- Two coils share each slot of a twelve-slot stator. This part keeps them apart, and closes them off from the slot's opening.
- It goes in endwise after winding.
- A 0.25 mm film already lines the slot's wall. Lips and bottom are flat, the lips square to their tooth and the bottom square to the slot. From the motor's axis, the film's inner face is at 29.25 mm on the lips, measured along the tooth's middle, and at 36.15 mm at the bottom, measured along the slot's middle, 15° away.
- The first wires lie at 29.6 mm, also along the tooth's middle, so 0.35 mm is free over the lips.
- Between the coils runs a parallel lane 2.4 mm wide. The slot's opening is 2.5 mm.
- The stack is 35 mm long, and the coils bulge out at both ends.
- Up to 181 V between coils, 1.5 kV flash test; surface paths of 2.4 mm or more, also round the edge of the lining at the lips.
- About 110 °C, varnished in place.
- 144,000 a year.

The lane is 2.4 mm wide, and a flat strip would wander in it and leave the slot's mouth open. I fold 0.25 mm PET film into a hairpin that fills the lane: its legs lie against the two coils, and its round crown reaches the lining at 36.15 mm.

At the open end each leg turns outward into a foot. The feet slide into the 0.35 mm gap between lining and first wires, and lap the lining by 2.4 mm past its edge. So a wire has no short way to the lip.

The film is 45 mm long and stands 5 mm out of the stack at each end, to part the coils where they begin to bulge.

Die-cutting and hot folding suit the quantity. The folded shape slides in from one end and stays put until the varnish holds it.

The part in build123d (millimetres):

```python
"""Phase separator."""

import math
from build123d import *

DRAFT = 1.5
TEETH = 12
STATOR_D = 82
LAMINATION_T, LAMINATIONS = 0.35, 100
STACK_L = LAMINATION_T * LAMINATIONS
TIP_X = 29
YOKE_T = 4.6
SLOT_OPENING = 2.5
SLOT_R = 0.5
SLOT_BOTTOM = STATOR_D / 2 - YOKE_T  # flat from tooth to tooth
SLOT_ANGLE = 180 / TEETH  # from a tooth's middle to a slot's
FILM_T = 0.25
SEPARATOR_OUT = 5
SEPARATOR_LAP = 2.4
NEEDLE_LANE = 2.4


def lean(height, angle=DRAFT):
    """How far a line at this angle leans aside over its height."""
    return height * math.tan(math.radians(angle))


SLOT_COS = math.cos(math.radians(SLOT_ANGLE))
FOLD_R = SLOT_R - FILM_T / 2  # in the middle of the film


def turned(point, angle):
    return tuple(Vector(point).rotate(Axis.Z, angle))[:2]


def lane_y(x, width):
    """How far from a tooth's middle, at x, the edge of a lane lies that runs down the middle of the slot."""
    return lean(x, SLOT_ANGLE) - width / 2 / SLOT_COS


LIP_Y = lane_y(TIP_X, SLOT_OPENING)


def phase_separator_path():
    """The middle of the film: a hairpin that fills the needle's lane between two coils, on two feet that lap the liner and shut the slot."""
    foot, lane, crown = TIP_X + 1.5 * FILM_T, NEEDLE_LANE - FILM_T, SLOT_BOTTOM - FILM_T - NEEDLE_LANE / 2
    with BuildLine() as path:
        FilletPolyline(*[turned((foot, y), -SLOT_ANGLE) for y in (LIP_Y - SEPARATOR_LAP, lane_y(foot, lane))], (crown, -lane / 2), radius=FOLD_R)
        mirror(about=Plane.XZ)
        CenterArc((crown, 0), lane / 2, -90, 180)
    return path.wire()


path = phase_separator_path()
out = SEPARATOR_OUT

with BuildPart() as film:
    with BuildSketch():
        trace(path, line_width=FILM_T)
    extrude(amount=STACK_L / 2 + out, both=True)

result = film.part
```
